This housing joins one spring foot to the stone top of an isolation table. 8,000 a year, indoors.

Heights are from the stone's underside, up positive. Above is a blind pocket, 41 mm across and 23 deep, for gluing; its floor must carry no load. A 32 mm adhesive gel pad pushes up at +20.5 with up to 99 N. Below it hang a 32 mm cap and a 30 mm spring.

The spring's seat has a 37 mm neck and a 47 mm flange from -15 to -17.5, with four 64-degree notches. Relative to it, the housing moves 13 mm down, 3 up and 2 sideways. It must stop the seat turning after 30 degrees each way.

After 13 mm down it lands on the flange and on a 61 mm dial, face at -39. Stay within the dial's diameter. A removable ring, male M53 x 1.5, fills -26 to -20.5.

One ABS moulding does all of this, and the volume pays for an unscrewing core for the M53 x 1.5 thread.

A boss 40.6 mm across and 22.5 mm high fits the pocket with 0.2 mm a side for glue and stops 0.5 mm short of its floor. The weight therefore enters through the flat shoulder round it. The boss is hollow, so the spring reaches up into the stone. A recess 32.5 mm across and 0.5 mm deep centres the gel pad.

The skirt is 56 mm across and 26 mm deep, which puts its rim 13 mm above the dial. Its inner ceiling is also 13 mm above the flange. Inside, it clears the flange by 2 mm.

Four dogs, 1.6 mm thick, hang from the ceiling to the ring. They stop 2 mm short of the neck, and in 64-degree notches they leave 30 degrees each way. Walls are mostly about 2 mm, with 1 degree of draft outside.

The part in build123d (millimetres):

```python
"""Case. The shoulder carries the slab; the spring reaches up into the boss; dogs in the skirt stop the seat turning.

The skirt's rim is at z = 0, so the stone's underside is at z = 26; up is positive.
"""

from math import radians, tan
from build123d import *

SLAB_T = 30
HEIGHT = 80  # without payload, dials down
POCKET_D, POCKET_H = 41, 23
WALL = 2.5
THIN_WALL = 2
DRAFT, BLEND = 1, 0.6
BASE_H = 3.5
PAD_T = 1
PAD_RECESS = 0.5
PAD_PLAY = 0.25
DIAL_H = 6.5
DIAL_GAP = 0.5
INSERT_L = 14
CASE_D, CASE_H = 56, 26
GLUE_GAP = 0.2
BOSS_D, BOSS_H = POCKET_D - 2 * GLUE_GAP, POCKET_H - 0.5
SWAY = 2
NECK_D = 37
KEEPER_D, KEEPER_H, KEEPER_MINOR = 53, 5.5, 51.4  # moulded thread M53 x 1.5
KEEPER_BORE = NECK_D + 2 * SWAY
DOGS = 4
DOG_T = 1.6
FITTED_L = 39
GEL_D, GEL_T = 32, 4
BASE_Z = PAD_T - PAD_RECESS
SEAT_Z = BASE_Z + BASE_H + DIAL_GAP + DIAL_H
SLAB_Z = HEIGHT - SLAB_T
CASE_Z = SLAB_Z - CASE_H
SPRING_Z = SEAT_Z + INSERT_L
GEL_Z = SPRING_Z + FITTED_L + WALL


def lean(height):
    """How far a drafted wall leans over its height."""
    return height * tan(radians(DRAFT))


skirt, boss, thread, recess = CASE_D / 2, BOSS_D / 2, KEEPER_D / 2, GEL_D / 2 + PAD_PLAY
top, roof, ceiling = CASE_H + BOSS_H, CASE_H - THIN_WALL, GEL_Z + GEL_T - CASE_Z
shoulder, cap = skirt - lean(CASE_H), boss - lean(BOSS_H)
with BuildPart() as case:
    with BuildSketch(Plane.XZ) as section:
        Polygon((thread, 0), (skirt, 0), (shoulder, CASE_H), (boss, CASE_H), (cap, top), (0, top), (0, ceiling),
                (recess, ceiling), (recess, ceiling - PAD_RECESS), (cap - THIN_WALL, ceiling - PAD_RECESS),
                (boss - THIN_WALL, roof), (shoulder - THIN_WALL, roof), (KEEPER_MINOR / 2, KEEPER_H),
                (thread, KEEPER_H), align=None)
        fillet([v for v in section.vertices() if v.X > recess and v.Y > KEEPER_H and v.X != boss], BLEND)
    revolve()
    with BuildSketch(Plane.XY.offset(roof)):
        with PolarLocations((KEEPER_BORE + KEEPER_D) / 4, DOGS, start_angle=180 / DOGS):
            Rectangle((KEEPER_D - KEEPER_BORE) / 2, DOG_T)
    extrude(amount=KEEPER_H - roof, taper=DRAFT / 2)

result = case.part
```
